- Guides a small air piston and clamps the rubber ring on which the piston's nose closes.
- Datum: floor of the supply chamber, Z up. The chamber is 13.8 wide at its top and its plate lies at Z 13.5.
- Rubber ring: 10.6 outside, 5 inside, 2.5 high, on the floor of an 11 mm socket, 4.3 deep. It must be squeezed to 2.0.
- Piston: 9.9 diameter, with a lip ring for a 10 bore. Its shoulder stops at Z 2 and rises 2 mm. A 6.8 nose reaches 4.3 below the shoulder.
- The plate has a spigot, 9.6 diameter, 2.6 long, sealed to the bush by a 9.5 x 1.5 O-ring.
- Supply air, 3 to 6 bar, surrounds the bush. It must reach the piston's shoulder even when shut, and pass 320 l/min when open.
- 10,000 a year.

The lip ring needs a smooth, round 10 mm bore, so I turn the bush from free-cutting brass and cut bore, step and ring seat in one clamping.

The bottom spigot is 10.8 mm wide and 2.3 mm long. In a 4.3 mm socket that leaves exactly 2.0 mm for the rubber. The bush stands on nothing else, so the plate's clamping goes into the ring.

A step at Z 2 stops the piston and leaves an 8.6 mm throat round the nose. Four 3 mm side holes are centred at Z 2.2 and break through that step. Without this overlap the step would cover the outer part of the resting piston's shoulder. Their 28 mm² is ample for the flow.

At the top a 13.6 mm flange centres the bush in the chamber. The O-ring seat is 12 mm wide, which leaves 1.2 mm for the 1.5 mm cord. A short cone below it leads the lip ring into the bore.

The part in CadQuery (millimetres):

```python
"""Guide bush."""

import cadquery as cq

WIDTH = 20
SEAT_GAP = 0.3  # from the chamber's floor up to where the spigot starts to widen
SEAT_PLAY = 0.2
SQUEEZE = 0.8  # what is left of an O-ring's cord
CORD = 1.5
HOUSING_H = 39
CHAMBER_D = 13.8
CHAMBER_Z = 25.5
BORE = 10
SEAT_RING_H = 2.5
SEAT_SOCKET_D = 11
SEAT_SOCKET_L = 4.3
BUSH_SPIGOT_L = SEAT_SOCKET_L - SQUEEZE * SEAT_RING_H
BUSH_D, BUSH_FLANGE_D, BUSH_FLANGE_H, BUSH_THROAT_D = 11.6, CHAMBER_D - SEAT_PLAY, 2.6, 8.6
BUSH_H = HOUSING_H - CHAMBER_Z
BUSH_STEP_Z, BUSH_HOLE_D, BUSH_HOLE_Z = 2, 3, 2.2  # the side holes break through the step, so air always reaches the piston's shoulder
STOP_D = 9.6
TOP_SEAT_D, TOP_SEAT_L = STOP_D + 2 * SQUEEZE * CORD, 1.9


def turned(points):
    """A body of revolution about Z from (radius, height) corners."""
    return cq.Workplane("XZ").polyline(points).close().revolve(360, (0, 0, 0), (0, 1, 0))


BUSH_FIT_D, TOP_SEAT_Z = SEAT_SOCKET_D - SEAT_PLAY, BUSH_H - TOP_SEAT_L
BUSH_OUT = [(BUSH_FIT_D / 2 - 0.2, -BUSH_SPIGOT_L), (BUSH_FIT_D / 2, 0.3 - BUSH_SPIGOT_L), (BUSH_FIT_D / 2, SEAT_GAP), (BUSH_D / 2, BUSH_STEP_Z / 2),
            (BUSH_D / 2, BUSH_H - BUSH_FLANGE_H - 1), (BUSH_FLANGE_D / 2, BUSH_H - BUSH_FLANGE_H), (BUSH_FLANGE_D / 2, BUSH_H)]
BUSH_IN = [(BUSH_THROAT_D / 2, -BUSH_SPIGOT_L), (BUSH_THROAT_D / 2, BUSH_STEP_Z), (BORE / 2, BUSH_STEP_Z), (BORE / 2, TOP_SEAT_Z - 0.7),
           (BORE / 2 + 0.25, TOP_SEAT_Z), (TOP_SEAT_D / 2, TOP_SEAT_Z), (TOP_SEAT_D / 2, BUSH_H - 0.4), (TOP_SEAT_D / 2 + 0.2, BUSH_H)]
outside = BUSH_OUT
inside = BUSH_IN
d = BUSH_HOLE_D
z = BUSH_HOLE_Z

sleeve = turned(outside + inside[::-1])
for plane in ("XZ", "YZ"):
    sleeve = sleeve.cut(cq.Workplane(plane, origin=(0, 0, z)).circle(d / 2).extrude(WIDTH / 2, both=True))

result = sleeve
```
